Hold the suction fan of a scrubbing robot on its frame, quietly. We build 1,500 machines a year with one fan each.

The fan weighs 2.3 kg and lies with its axis level. Take that axis and the fan's front face as datum. Three rubber buffers stand on the face on a 120 mm circle, one of them straight up; they are 15 mm long and end in 10 mm M4 studs. The motor, 88 mm across, sticks out 78 mm forward between them.

The steel base plate lies 118 mm below the axis. It has two M6 threads, 36 mm ahead of the face and 56 mm to either side of the axis. The fan must come out with its mount from above. Allow for knocks of 3 g. The air is damp.

One bent sheet does it: an upright that the buffers bolt to, and a foot turned forward beneath the motor, where both M6 screws can be reached.

A 3 g knock is 2.3 × 29.4 = 68 N. Acting 118 mm above the base, it bends the foot of the upright by 8 N m. At 140 mm wide and 3 mm thick the section has 210 mm³, so the stress is about 38 MPa, well within S235.

The upright stands at the buffers' ends, 15 mm ahead of the fan's face. A 96 mm opening lets the motor through with 4 mm all round, so it can move on its rubber without touching. Nearly 10 mm of steel remains between that opening and each 4.5 mm stud hole.

The piece is laser cut with all its holes, bent once with a 3 mm inside radius, and powder coated.

The part in build123d (millimetres):

```python
"""Fan bracket, drawn where it stands in the machine: the fan's axis meets its front face at FAN_AT, forward is -y and up is +z."""

from build123d import *

BODY_Z = 232
BASE_T = 10
BASE_Z = BODY_Z - BASE_T
FAN_AT, FAN_PCD = (155, -370, 350), 120
X, Y, Z = Vector(1, 0, 0), Vector(0, 1, 0), Vector(0, 0, 1)
ADD = Mode.ADD


def seat(at, way):
    """A place whose z points along way, with a level x: where a screw's head bears, or a fitting stands."""
    way = Vector(way).normalized()
    return Location(Plane(Vector(at), x_dir=X if abs(way.Z) > 0.9999 else Z.cross(way), z_dir=way))


def flank(x):
    """The upright plane at x: its axes are y and z, and it faces +x."""
    return Plane.YZ.offset(x)


def circle_of(d, count, start=0, z=0):
    return [Rot(0, 0, start + 360 * k / count) * Pos(d / 2, 0, z) for k in range(count)]


def polygon(plane, corners):
    """A sketch through corners (u, v), or (u, v, radius) where they are rounded."""
    area = sum(a[0] * b[1] - a[1] * b[0] for a, b in zip(corners, corners[1:] + corners[:1]))
    with BuildSketch(plane) as sketch:
        Polygon(*[c[:2] for c in corners[::1 if area > 0 else -1]], align=None)
        for u, v, radius in (c for c in corners if len(c) == 3):
            fillet(sketch.vertices().sort_by_distance((u, v, 0))[0], radius)
    return sketch.sketch


def plate(plane, corners, t, mode=ADD):
    extrude(polygon(plane, corners), t, dir=plane.z_dir, mode=mode)


def holes(places, d, depth):
    """Holes that reach depth to both sides of each place."""
    with Locations(*places):
        Hole(d / 2, depth)


def bent(line, t, r):
    """The corners of a strip t thick that follows the middle line, with inside radius r."""
    points, left, right = [Vector(*p) for p in line], [], []
    ways = [(b - a).normalized() for a, b in zip(points, points[1:])]
    for p, before, after in zip(points, ways[:1] + ways, ways + ways[-1:]):
        out, turn = Z.cross(before + after) * (t / 2 / (1 + before.dot(after))), before.cross(after).Z
        for edge, q, outer in ((left, p + out, turn < 0), (right, p - out, turn > 0)):
            edge.append((q.X, q.Y, r + t * outer) if abs(turn) > 1e-6 else (q.X, q.Y))
    return left + right[::-1]


BASE_TOP = BASE_Z + BASE_T
FAN = seat(FAN_AT, -Y)
FAN_MOUNTS = circle_of(FAN_PCD, 3, 90)
FAN_FEET = [Pos(FAN_AT[0] + x, FAN_AT[1] - 36, BASE_TOP + 3) for x in (-56, 56)]

x, y, z = FAN_AT
with BuildPart() as bracket:
    plate(flank(x - 70), bent([(y - 16.5, z + 72), (y - 16.5, BASE_TOP + 1.5), (y - 47, BASE_TOP + 1.5)], 3, 3), 140)
    holes([FAN], 96, 20)
    holes([FAN * p for p in FAN_MOUNTS], 4.5, 20)
    holes(FAN_FEET, 6.6, 4)

result = bracket.part
```
